A one-way valve lets gas and oil out of a vacuum pump's chamber and shuts again 48 times a second.

- Seat: a flat, machined iron face with a 12 mm round port.
- Fixing: two shoulder screws, 5.5 mm in diameter and 14 mm apart, on a line 16 mm from the port's centre.
- A steel plate under the screw heads clamps the valve piece. Its underside stands 1.6 mm above the iron face, and past the screws it slopes up to limit the lift.
- Pressure when shut: up to 1.4 bar from above, under oil.
- Mineral oil at 70 °C with traces of solvent vapour.
- Room: 28 mm along the screw line, 40 mm across it.
- The valve must close by its own elasticity. 6,000 a year.

A flat rubber flap needs no hinge or spring. FKM stands hot oil and solvent vapour, and a steel-rule die cuts the shape from 2 mm sheet in one stroke.

The clamp leaves 1.6 mm, so the heel is squeezed by 20% and held without tearing at the screws. Over the port, 1.4 bar presses with 0.14 × 113 = 16 N. Spread round the port's edge through 2 mm of rubber, that is about 0.2 N/mm² in shear.

The flap is 26 mm wide and reaches 26 mm from the screw line. It covers the port with 7 mm to spare at each side and 4 mm at the tip. The holes are 5.8 mm, loose on the shoulders, and leave 3.1 mm of rubber to the nearest edges, enough for clean cutting. The corners have a 3 mm radius.

The part in OpenSCAD (millimetres):

```openscad
// Valve flap.

$fn = 96;

VALVE_SCREWS = [-7, 7];
FLAP_T = 2;
FLAP_W = 26;
FLAP_L = 32;
FLAP_HEEL = 6;
FLAP_HOLE = 5.8;

// A rounded rectangle by its edges.
module slab(x0, x1, y0, y1, r) {
    translate([x0 + r, y0 + r])
        offset(r = r)
            square([x1 - x0 - 2 * r, y1 - y0 - 2 * r]);
}

linear_extrude(height = FLAP_T)
    difference() {
        slab(-FLAP_W / 2, FLAP_W / 2, -FLAP_HEEL, FLAP_L - FLAP_HEEL, 3);
        for (s = VALVE_SCREWS)
            translate([s, 0])
                circle(d = FLAP_HOLE);
    }
```
